This plate carries a board and its holding gear across a router table. 2,000 a year. Datum: the sliding face's front corner away from the cutter, as it lay before notching; x runs back from it, against the feed, and y towards the cutter.

- The board's underside may be at most 7 mm above the table; nothing may touch the table but the plate.
- Cutters reach in to y = 201.
- M6 countersunk screws from below hold posts at (41.5, 180.5) and (264.5, 180.5), handles at (12, 56) and (284.5, 106), and a riser at (263, 58) and (263, 154). The riser's screws pull up to 2.1 kN each.
- M5 countersunk screws hold a 200 mm fence at x = 234.5, y = 35, 110 and 185.
- Two M6 T-bolts, heads 18 x 10.5 x 3 mm, slide along x at y = 18.5 and 166.5, from x = 64 to 205, and must not turn. The far one pulls up to 1.9 kN, the near one less. Each carries a 38 mm knob above; the posts are 12 mm thick.
- Low mass; dry wood dust.

At 6 mm the plate keeps inside the height limit, and 6061-T6 gives stiffness for little mass. It is milled from plate on both sides, underside first, then anodised so that it slides and wears well. It measures 300 x 200 mm, which stops 1 mm short of the cutters.

The bolts run in 6.6 mm slots. Below each is a recess 11 mm wide and 3.5 mm deep, so a 3 mm head clears the table by 0.5 mm and cannot turn; 2.5 mm of plate is left for it to pull on. The far bolt's 1.9 kN bends that lip to about 90 MPa, and 6061-T6 yields at 240 MPa. The far slot starts 6 mm later than the near one. There its knob stops 1.2 mm short of the post, which it would otherwise hit.

Countersinks are 0.6 mm wider than the heads, which sinks them 0.3 mm, and a land of over 2 mm remains above each cone. The two front corners are notched, with inside corners rounded for the milling cutter. Outer edges are broken by 0.5 mm.

The part in CadQuery (millimetres):

```python
"""Base."""

import cadquery as cq

BREAK = 0.5  # chamfer on machined edges
M5, M6, M8 = 5, 6, 8
CLEAR = {M5: 5.5, M6: 6.6, M8: 8.4}  # ISO 273 clearance holes
BASE_L, BASE_W, BASE_T, BASE_R = 300, 200, 6, 12
NOTCH_L, NOTCH_W, NOTCH_R, FRONT_R = 25, 40, 3.5, 8  # the far notch mirrors the near one
SLOT_Y, SLOT_END = (18.5, 166.5), 243  # the slots run on under the fence and end just behind it
SLOT_START = (58, 64)  # the far slot stops its knob short of the post
RECESS_W, RECESS_DEPTH, RECESS_LEAD = 11, 3.5, 5  # for the bolts' heads under the slots
SUNK_HEAD, SUNK = {M5: 11.2, M6: 13.44}, 0.3  # ISO 10642 heads lie under the sliding face
SINK_D = {d: head + 2 * SUNK for d, head in SUNK_HEAD.items()}
FENCE_X = 234.5
FENCE_W = 16.5
MID_Y = 106
RISER_X = 274
CLAMP_PITCH = 96
RISER_SCREW_X = -11  # from the riser's middle towards its front, where the pull lifts it
HANDLE_AT, HANDLE_BACK = (12, 56), 10.5
GUIDE_X = 153
GUIDE_Y = 180.5
POST_PITCH = 223
ARM_PIN = (-15, 24.5)
EYE_R = 6
FENCE_SCREW_Y = (35, 110, 185)
RISER_SEATS = [(0, -CLAMP_PITCH / 2), (0, CLAMP_PITCH / 2)]
RISER_HOLES = [(RISER_SCREW_X, y) for _, y in RISER_SEATS]
BAR_STOP = FENCE_X - FENCE_W / 2 + ARM_PIN[0] - EYE_R  # the T-bolts' last x, where the gear on them meets the fence
RECESS_END = BAR_STOP + RECESS_LEAD
POSTS_AT = [(GUIDE_X + side * POST_PITCH / 2, GUIDE_Y) for side in (-1, 1)]
REAR_HANDLE_AT = (RISER_X + HANDLE_BACK, MID_Y)
FENCE_SCREWS_AT = [(FENCE_X, y) for y in FENCE_SCREW_Y]
SHORT_SCREWS_AT = [*((RISER_X + x, MID_Y + y) for x, y in RISER_HOLES), *POSTS_AT[::-1], HANDLE_AT]


def slot(start, end, y, width, height):
    """A slot between two end centres, up from the underside."""
    return cq.Workplane("XY").center((start + end) / 2, y).slot2D(end - start + width, width).extrude(height)


half = [(0, NOTCH_W), (NOTCH_L, NOTCH_W), (NOTCH_L, 0), (BASE_L, 0)]
notch_corners = cq.selectors.BoxSelector(
    (NOTCH_L - 1, NOTCH_W - 1, 0), (NOTCH_L + 1, BASE_W - NOTCH_W + 1, BASE_T)
)
base = (
    cq.Workplane("XY")
    .polyline(half + [(x, BASE_W - y) for x, y in reversed(half)])
    .close()
    .extrude(BASE_T)
    .edges(notch_corners)
    .fillet(NOTCH_R)
    .edges("|Z and (<Y or >Y)")
    .fillet(BASE_R)
    .edges("|Z and <X")
    .fillet(FRONT_R)
)

for x, y in zip(SLOT_START, SLOT_Y):
    base = base.cut(slot(x, SLOT_END, y, CLEAR[M6], BASE_T))
    base = base.cut(slot(x - RECESS_LEAD, RECESS_END, y, RECESS_W, RECESS_DEPTH))

base = base.faces("<Z or >Z").edges().chamfer(BREAK)

# the screws go in from below; the YX plane faces down and takes y first
for d, places in ((M6, [*SHORT_SCREWS_AT, REAR_HANDLE_AT]), (M5, FENCE_SCREWS_AT)):
    base = (
        base.copyWorkplane(cq.Workplane("YX"))
        .pushPoints([(y, x) for x, y in places])
        .cskHole(CLEAR[d], SINK_D[d], 90)
    )

result = base
```
